Three of these tie the two side members of a lift platform's floor frame together, so 1,200 are needed a year. The side members are 57.15 mm high, with inner faces 676.5 mm apart; top and bottom must be flush with them. Two of the three support the floor, where a person of 1,000 N may stand in the middle. The rear one carries the platform's lifting chains: each pulls up with as much as 2.3 kN, 80 mm either side of the centre and 58 mm behind the member's own centre line. Vertical plates that run on the mast hold this member down at 255 mm either side of the centre.

The rear position decides the section. Between the mast plates the chains bend the member with 2.3 kN × 175 mm = 400 N·m, and their 58 mm offset twists it with 133 N·m on each side. A closed tube takes both, where an open channel would be weak in twist.

I use rectangular tube of 57.15 × 31.75 mm with a 2.1 mm wall, in S355, with the tall side upright to match the frame. Bending gives about 77 MPa and twist 19 MPa in shear, together some 84 MPa. Under the floor the case is milder: 1,000 N in mid-span makes 169 N·m and 33 MPa.

The ends are sawn square to 676.5 mm and butt against the side members, where they are welded. One length and section for all three places means one saw setting.

The part in FreeCAD (millimetres):

```python
"""Cross sill."""

import FreeCAD as App
import Part
from FreeCAD import Vector

IN = 25.4
TUBE = 1.25 * IN
MEDIUM = 2.1
HALF = 370
SILL_H = 2.25 * IN
CLEAR = HALF - TUBE
length = 2 * CLEAR
w = SILL_H
h = TUBE
wall = MEDIUM


def rounded_bar(width, height, radius):
    bar = Part.makeBox(height, length, width, Vector(-height / 2, 0, -width / 2))
    edges = [e for e in bar.Edges if abs(e.tangentAt(e.FirstParameter).y) > 0.99]
    return bar.makeFillet(radius, edges)


bore = rounded_bar(w - 2 * wall, h - 2 * wall, 1)

result = rounded_bar(w, h, wall + 1).cut(bore)
Part.show(result)
```
